Fingers must be kept out of the toothed belt that drives a carton conveyor. The drive sits on the outside of a flat 10 mm plate.

Take the roller's axis on the plate's outer face as datum. The motor shaft is 154.5 mm away, and the motor can slide 6 mm nearer or 3 mm farther to tension the belt. Round the roller's pulley the belt reaches a radius of 29.8 mm; the motor pulley's flanges reach 18.4 mm. Nothing turning stands more than 29 mm off the plate. The motor's screw heads are sunk below its face.

On the line between the axes the plate has two M4 threads, 38.6 and 100.4 mm from the roller. Its edge lies at least 36 mm from the roller's axis and 54 mm from the motor's. The guard comes off for belt changes. The hall has cardboard dust. We need 20 a year.

Twenty a year don't pay for a mould, and a deep closed shell is awkward to fold. Sintered PA12, printed open side down, gives it in one piece.

The outline follows the belt: a radius of 34 mm at the roller and 52 mm at the motor, both inside the plate's edge, joined by tangents. With 2.5 mm walls, 1.7 mm stay free round the roller's belt, and the motor has ample room to slide. At 37 mm high, the roof clears the pulleys by 5.5 mm.

Two hollow posts, 13 mm thick, stand between the runs of the belt over the plate's threads. The screw heads sit down inside them, 22 mm above the plate, so M4 x 30 screws reach 8 mm into it.

The model, in FreeCAD:

```python
"""Belt guard."""

import math
import FreeCAD as App
import Part
from FreeCAD import Vector

Z = Vector(0, 0, 1)
CLEAR = {4: 4.5, 5: 5.5, 6: 6.6, 8: 9}  # clearance holes
HEAD_ROOM = {4: 8, 5: 10, 6: 11, 8: 14}  # counterbores
DRIVE_CENTRES = 154.5
DRIVE_LEAN = 18
MOTOR_AT = (DRIVE_CENTRES * math.sin(math.radians(DRIVE_LEAN)), -DRIVE_CENTRES * math.cos(math.radians(DRIVE_LEAN)))
GUARD_R, GUARD_H, GUARD_WALL = (34, 52), 37, 2.5
GUARD_SCREWS = [(MOTOR_AT[0] * k, MOTOR_AT[1] * k) for k in (0.25, 0.65)]


def teardrop(r1, r2, centre):
    """Two circles, at the origin and at centre, with their tangents."""
    lean = math.atan2(centre[1], centre[0])
    spread = math.acos((r1 - r2) / math.hypot(*centre))
    rim = lambda c, r, t: Vector(c[0] + r * math.cos(t), c[1] + r * math.sin(t), 0)
    return [rim((0, 0), r1, lean + spread), rim((0, 0), r1, lean + math.pi), rim((0, 0), r1, lean - spread), rim(centre, r2, lean - spread), rim(centre, r2, lean), rim(centre, r2, lean + spread)]


def teardrop_face(r1, r2, centre):
    p = teardrop(r1, r2, centre)
    edges = [Part.Arc(*p[:3]), Part.LineSegment(p[2], p[3]), Part.Arc(*p[3:]), Part.LineSegment(p[5], p[0])]
    return Part.Face(Part.Wire([e.toShape() for e in edges]))


def bore(part, d, depth, way, *points):
    """Flat-bottomed holes in the part being built, from points on its surface along way."""
    for p in points:
        part = part.cut(Part.makeCylinder(d / 2, depth, Vector(*p), way))
    return part


guard = teardrop_face(*GUARD_R, MOTOR_AT).extrude(Z * GUARD_H)
guard = guard.makeFillet(GUARD_WALL, [e for e in guard.Edges if e.CenterOfMass.z > GUARD_H - 0.01])
guard = guard.cut(teardrop_face(*[r - GUARD_WALL for r in GUARD_R], MOTOR_AT).extrude(Z * (GUARD_H - GUARD_WALL)))
guard = guard.multiFuse([Part.makeCylinder(6.5, GUARD_H - 1, Vector(*p, 0)) for p in GUARD_SCREWS]).removeSplitter()
guard = bore(guard, CLEAR[4], GUARD_H, Z, *[(*p, 0) for p in GUARD_SCREWS])
guard = bore(guard, HEAD_ROOM[4], GUARD_H, Z, *[(*p, 22) for p in GUARD_SCREWS])

result = guard
Part.show(result)
```
